- Turned by a released spring, this cam closes a circuit breaker: it lifts a roller on the main shaft's lever until a hook can latch it.
- Datum: axis of the 25 mm camshaft, which carries the cam and drives it through a 6 mm cross pin, 40 mm long.
- Roller: 24 mm across, 15 mm wide. Its centre is 34.4 mm from the datum when open and must be raised to 63 mm, then held there while the hook drops in.
- The camshaft rests discharged at 0° and charged at 189°, and closes from 189° to 360°. In both rest positions the roller must be free to return to 34.4 mm.
- Load at full lift: 250 N·m on the main shaft, at an effective arm of 52 mm, is 4.8 kN on the roller.
- Room: 15.4 mm between the roller's levers; 52.6 mm radius, where the trip lever comes nearest when it is latched.
- 10,000 operations, indoors.
- One each in 150 breakers a year.

The roller touches along a line, and at 4.8 kN the pressure there is about 1,200 MPa. Soft steel would dent. The cam is therefore milled in profile from 16MnCr5 and case-hardened to 60 HRC, 0.6 mm deep; the greatest shear lies only about 0.2 mm down.

- It is 12.7 mm thick, which leaves 1.3 mm to the lever on each side.
- The base radius is 22 mm, 0.4 mm clear of the resting roller. The top radius is 51 mm, which puts the roller's centre at 63 mm.
- Arcs of 27.5, 17 and 34 mm join them. They lift steeply at first, while the shaft is slow, and ever more gently as it gains speed.
- The full radius lasts for about 45°, to give the hook time.
- Behind it the profile drops to the base. The cut is 26 mm wide, so the 24 mm roller can fall freely.
- The foot is rounded to 16 mm, more than the roller's 12 mm, so the roller cannot jam there.
- The cross pin passes where the cam measures only 46 mm, so a 40 mm pin reaches almost through.

CAD program (CadQuery, mm):

```python
"""Closing cam. It lifts early, while it is still slow, and ever less steeply as it gathers speed."""

from math import acos, asin, atan2, cos, degrees, dist, radians, sin
import cadquery as cq


def polar(radius, angle, centre=(0, 0)):
    return centre[0] + radius * cos(radians(angle)), centre[1] + radius * sin(radians(angle))


def heading(a, b):
    return degrees(atan2(b[1] - a[1], b[0] - a[0]))


T13 = 12.7
CAMSHAFT = (-115, 498)
MAIN = (-138, 431)
SHAFT_D = 25
HUB_PIN_D = 6
CAM_BASE, CAM_TOP, CAM_FOOT = 22, 51, 16  # radii
CAM_ARCS = [(CAM_TOP, 66), (34, 78), (17, 24), (27.5, 55)]
TRACK_R = 12
CAM_ARM, CAM_ARM_ANGLE = 54, 43
CAM_PIN_ANGLE = 132

AXIS = (0, 0)
rest = heading(CAMSHAFT, polar(CAM_ARM, CAM_ARM_ANGLE, MAIN))

# the roller's way down
slot_r = TRACK_R + 1
slot_start = polar(CAM_BASE + slot_r, rest)
way = heading(slot_start, polar(60, rest + 5))
slot_offset = slot_r - (CAM_BASE + slot_r) * sin(radians(way - rest))  # of its edge from the axis
tip_angle = way + degrees(asin(slot_offset / CAM_TOP))
tip = polar(CAM_TOP, tip_angle)

# the lifting arcs, each tangent to the one before: centre, radius, first and last angle
arcs = []
centre, last_radius, angle = AXIS, CAM_TOP, rest
for radius, sweep in CAM_ARCS:
    centre = polar(last_radius - radius, angle, centre)
    arcs.append([centre, radius, angle, angle + sweep])
    last_radius, angle = radius, angle + sweep

# the foot, a hollow tangent to the last arc and to the base circle
to_base, to_arc, apart = CAM_BASE + CAM_FOOT, last_radius + CAM_FOOT, dist(AXIS, centre)
foot_angle = heading(AXIS, centre) + degrees(acos((to_base**2 + apart**2 - to_arc**2) / (2 * to_base * apart)))
foot = polar(to_base, foot_angle)
foot_end = heading(centre, foot)

arcs[0][2] = tip_angle
arcs[-1][3] = foot_end

profile = (
    cq.Workplane("XY")
    .moveTo(*polar(CAM_BASE, rest))
    .threePointArc(polar(slot_r, (rest + way + 270) / 2, slot_start), polar(slot_r, way + 90, slot_start))
    .lineTo(*tip)
)
for centre, radius, a0, a1 in arcs:
    profile = profile.threePointArc(polar(radius, (a0 + a1) / 2, centre), polar(radius, a1, centre))
profile = (
    profile
    .threePointArc(polar(-CAM_FOOT, (foot_angle + foot_end) / 2, foot), polar(CAM_BASE, foot_angle))
    .threePointArc(polar(CAM_BASE, (foot_angle + rest + 360) / 2), polar(CAM_BASE, rest))
    .close()
)

cam = (
    profile.extrude(T13)
    .edges(cq.selectors.NearestToPointSelector((*tip, T13 / 2)))
    .fillet(1.5)
)
bore = cq.Workplane("XY").circle(SHAFT_D / 2).extrude(T13)

# Right through the axis at mid height
cross_hole = (
    cq.Workplane(cq.Plane(origin=(0, 0, T13 / 2), xDir=(0, 0, 1), normal=(*polar(1, CAM_PIN_ANGLE), 0)))
    .circle(HUB_PIN_D / 2)
    .extrude(2 * CAM_TOP, both=True)
)

result = cam.cut(bore).cut(cross_hole)
```
